- Joins a humanoid robot's two shoulder drives to its torso and carries the neck.
- Datum: robot's middle, on top of the torso's side plates; x sideways, y backward, z up.
- Side plates: 8 mm thick, centred at x = ±40, with M4 threads at y = −24, 0 and 24.
- Shoulder drives: axes along x at z = 47. Their mounting faces look outward at x = ±110.5, each with a 56 mm spigot and six M3 threads on a 64.5 mm circle. The 70 mm bodies reach 61.5 mm inward and slide outward into place.
- The turning arm starts 8.5 mm outside each mounting face.
- Neck bracket on top: M4 threads at x = ±10, y = −28. Motion sensor on top: M3 screws at x = ±15, y = 23.
- Cables rise between x = −70 and −60, y = −18 to 10.
- Load per shoulder: 50 N m tilting outward, 66 N m about the drive's axis.
- 50 a year, indoors.

Two drives must face opposite ways on one line, so I mill both seats and the base from one block of 7075-T6. Separate ears would add joints just where the arm's moment enters.

The drives pass 12 mm above the side plates. A 10 mm base leaves 2 mm, and its screws are countersunk so that the drives slide over them. Outside, the arm turns 8.5 mm from the seat. An ear of 5 mm and an M3 head of 3 mm leave 0.5 mm.

The ear is 70 mm wide at its root. Tilted by 50 N m it sees 50,000 / (70 × 5² / 6) = 171 MPa, about a third of the alloy's yield strength.

Two windows of 44 × 40 mm lighten the base, and the one at −x passes the cables. Their 9 mm corners suit a stout cutter. The neck's screws come from below, also countersunk; the sensor's go into threads in the base.

CAD program (FreeCAD, mm):

```python
"""Shoulder yoke. z is measured from the robot's floor: the top of the side plates, the brief's datum, lies at z = 1338."""

import math
import FreeCAD as App
import Part
from FreeCAD import Vector

SHOULDER_Z = 1385
CLEAR = {1.6: 1.8, 2: 2.4, 2.5: 2.9, 3: 3.4, 4: 4.5, 5: 5.5, 6: 6.6, 8: 9}  # clearance holes
SUNK_HEAD = 2.24  # ISO 10642 head, in diameters
LEAD_IN = 0.5


class D:
    d, plate = 70, 5
    spigot, seat_pcd, seat_screw, seat_count = 56, 64.5, 3, 6
    rise = plate + seat_screw + 0.5  # the output face clears the seat's screw heads


TORSO_IN = 36
TORSO_PLATE = 8
YOKE_Z = 1338
YOKE_BASE = 10
YOKE_BOLTS = (-24, 0, 24)
IMU_BOLTS = [(-15, 23), (15, 23)]
NECK_MOUNT_BOLTS = [(-10, -28), (10, -28)]
SHOULDER_FACE = 119

X, Z = Vector(1, 0, 0), Vector(0, 0, 1)


def circle_of(pcd, count):
    """A bolt circle that is symmetric about x and leaves x itself free for a dowel."""
    return [(pcd / 2 * math.cos(a), pcd / 2 * math.sin(a)) for a in (math.pi * (2 * k + 1) / count for k in range(count))]


def drill(at, way, d, depth, mouth=0.0):
    """A hole from at into the piece along way; mouth is the diameter of a 90 degree countersink or lead-in."""
    if not mouth:
        return Part.makeCylinder(d / 2, depth, at, way)
    sink = (mouth - d) / 2
    cone = Part.makeCone(mouth / 2, d / 2, sink, at, way)
    return cone.fuse(Part.makeCylinder(d / 2, depth - sink, at + way * sink, way))


def side_plate(x):
    """A side plate with a round top, from x to x + D.plate."""
    a, b = Vector(x, -half, YOKE_Z), Vector(x, half, YOKE_Z)
    c, d = Vector(x, half, SHOULDER_Z), Vector(x, -half, SHOULDER_Z)
    arc = Part.Arc(c, Vector(x, 0, SHOULDER_Z + half), d)
    edges = [Part.LineSegment(a, b).toShape(), Part.LineSegment(b, c).toShape(), arc.toShape(), Part.LineSegment(d, a).toShape()]
    return Part.Face(Part.Wire(edges)).extrude(X * D.plate)


def window(x0, x1, y0, y1, radius):
    """A rounded opening through the base."""
    box = Part.makeBox(x1 - x0, y1 - y0, YOKE_BASE, Vector(x0, y0, YOKE_Z))
    return box.makeFillet(radius, [e for e in box.Edges if e.BoundBox.ZLength > YOKE_BASE / 2])


def seat_holes(m, side):
    """Where a module bolts on: the bore for its spigot and the screw holes."""
    way = X * side
    holes = [drill(Vector(side * seat, 0, SHOULDER_Z), way, m.spigot, m.plate, m.spigot + 2 * LEAD_IN)]
    for u, v in circle_of(m.seat_pcd, m.seat_count):
        holes.append(drill(Vector(side * seat, v, SHOULDER_Z + u), way, CLEAR[m.seat_screw], m.plate))
    return holes


seat, top, half = SHOULDER_FACE - D.rise, YOKE_Z + YOKE_BASE, D.d / 2
base = Part.makeBox(2 * (seat + D.plate), D.d, YOKE_BASE, Vector(-seat - D.plate, -half, YOKE_Z))
yoke = base.fuse([side_plate(seat), side_plate(-seat - D.plate)]).removeSplitter()

cuts = [window(54, 98, -20, 20, 9), window(-98, -54, -20, 20, 9)]
for side in (1, -1):
    cuts += seat_holes(D, side)
    for y in YOKE_BOLTS:  # flush, since the shoulder drives go in over them
        cuts.append(drill(Vector(side * (TORSO_IN + TORSO_PLATE / 2), y, top), -Z, CLEAR[4], YOKE_BASE, SUNK_HEAD * 4))
for x, y in NECK_MOUNT_BOLTS:
    cuts.append(drill(Vector(x, y, YOKE_Z), Z, CLEAR[4], YOKE_BASE, SUNK_HEAD * 4))
for x, y in IMU_BOLTS:
    cuts.append(drill(Vector(x, y, YOKE_Z), Z, 3, YOKE_BASE))

result = yoke.cut(cuts).removeSplitter()
Part.show(result)
```
